- Keeps a motor's windings off the steel of its stator, at the front end and for half of the slots' length. A second insulator enters from the rear.
- Stator: 33.5 long, eight poles 5.6 wide at 45°. The slots lie between two octagons, 38 and 51.2 across flats, with corners of 0.8 and mouths 2 wide toward the bore.
- Winding: 24 turns of two 0.57 mm wires on each pole, laid by a needle that travels through the mouths. The turns must not slide off toward the bore or outward.
- Above the stator's end the front cap leaves an octagonal room 52.4 across flats at its foot and 6.2 high, round a hub 36 across.
- Tested at 500 V AC to the steel; windings up to 130 °C; must not feed a flame.

The slot liners, the guards on the pole ends and the rims that hold the turns can all be one moulding with a straight pull. Flame-retardant PA6 insulates, moulds in thin walls and melts only near 220 °C.

The liners are 0.8 thick and 16.7 long, so two of them meet within 0.1 at the middle of the stack. They have 0.03 of play in the slot and taper by 0.5°, inside as well as outside, which keeps the wall even. They stay open at the 2 mm mouths for the needle. Those edges lean 3°, because steel shuts on steel there in the mould.

Over each pole end lies a saddle with edges rounded at 0.8, so that the wire doesn't bend round sharp steel. A flange on the bore side and a collar outside, both 4.5 high, hold the turns and stay below the cap.

The model, in CadQuery:

```python
"""Front insulator. Slot liners below z = 0, the stack's end; above it a saddle and a tip flange on each pole, and a collar round all."""

from math import cos, radians, sin, tan
import cadquery as cq

POLES = 8
POLE_W = 5.6
POLE_PITCH = 360 / POLES
SHOE_BACK = 19
YOKE_IN = 25.6
MOUTH_W = 2
SLOT_R = 0.8
LINER_PLAY, LINER_T, LINER_L, MOULD_DRAFT = 0.03, 0.8, 16.7, 0.5  # the two liners meet within 0.1
SHUT_OFF = 3  # the lean of the liners' open edges, where steel shuts on steel
LINER_ROOT = LINER_PLAY + LINER_T
LINER = LINER_ROOT + LINER_L * tan(radians(MOULD_DRAFT))
COLLAR_OUT = 25.7
COLLAR_H = 4.5
COLLAR_R = 2
FLANGE_WALL = 1.2
FLANGE_OUT = SHOE_BACK + LINER_ROOT


def outline(points, radius=0):
    """A closed outline through the points, with its corners rounded."""
    wire = cq.Wire.makePolygon([cq.Vector(x, y, 0) for x, y in points], close=True)
    return wire.fillet2D(radius, wire.Vertices()) if radius else wire


def drafted(wire, height, draft=MOULD_DRAFT):
    """A solid on a flat outline, which narrows by the draft towards its far end."""
    far = wire.offset2D(-abs(height) * tan(radians(draft)), "intersection")[0]
    return cq.Solid.makeLoft([wire, far.moved(cq.Location(cq.Vector(0, 0, height)))], True)


def at_each_pole(shape):
    return cq.Workplane("XY").polarArray(0, 0, 360, POLES).eachpoint(lambda loc: shape.moved(loc))


def octagon(to_flat, radius=0):
    to_corner = to_flat / cos(radians(POLE_PITCH / 2))
    angles = [radians((n + 0.5) * POLE_PITCH) for n in range(POLES)]
    return outline([(to_corner * cos(a), to_corner * sin(a)) for a in angles], radius)


def ring(outside, inside):
    outer = drafted(octagon(outside, COLLAR_R), COLLAR_H)
    return cq.Workplane(obj=outer).cut(drafted(octagon(inside), COLLAR_H, -MOULD_DRAFT))


def slot(inset=0, radius=SLOT_R):
    """One of the eight winding slots, without its mouth."""
    inner, outer, side = SHOE_BACK + inset, YOKE_IN - inset, POLE_W / 2 + inset
    corner = tan(radians(POLE_PITCH / 2))
    c, s = cos(radians(POLE_PITCH)), sin(radians(POLE_PITCH))
    points = [
        (inner, side),
        (outer, side),
        (outer, outer * corner),
        (outer * c + side * s, outer * s - side * c),
        (inner * c + side * s, inner * s - side * c),
        (inner, inner * corner),
    ]
    return outline(points, radius)


def mouth(height, lean):
    """A gap in an insulator that the winding needle passes; it widens away from the stack's end."""
    near, far, side = SHOE_BACK - POLE_W / 2, SHOE_BACK + POLE_W / 2, MOUTH_W / 2
    gap = drafted(outline([(near, -side), (far, -side), (far, side), (near, side)]), height, -lean)
    return gap.rotate(cq.Vector(0, 0, 0), cq.Vector(0, 0, 1), POLE_PITCH / 2)


# The mould's pin in a slot liner tapers as the outside does, so that the wall stays even.
liner = (
    cq.Workplane(obj=drafted(slot(LINER_PLAY), -LINER_L))
    .cut(drafted(slot(LINER_ROOT, radius=0), -LINER_L))
    .cut(mouth(-LINER_L, SHUT_OFF))
)

saddle = (
    cq.Workplane("XY")
    .box(YOKE_IN - SHOE_BACK, POLE_W + 2 * LINER_ROOT, LINER, centered=(False, True, False))
    .edges("|X and >Z")
    .fillet(LINER_T)
    .translate((SHOE_BACK, 0, 0))
)

result = (
    ring(COLLAR_OUT, YOKE_IN - LINER_ROOT)
    .union(at_each_pole(saddle.val()))
    .union(ring(FLANGE_OUT, FLANGE_OUT - FLANGE_WALL))
    .cut(at_each_pole(mouth(COLLAR_H, MOULD_DRAFT)))
    .union(at_each_pole(liner.val()))
)
```
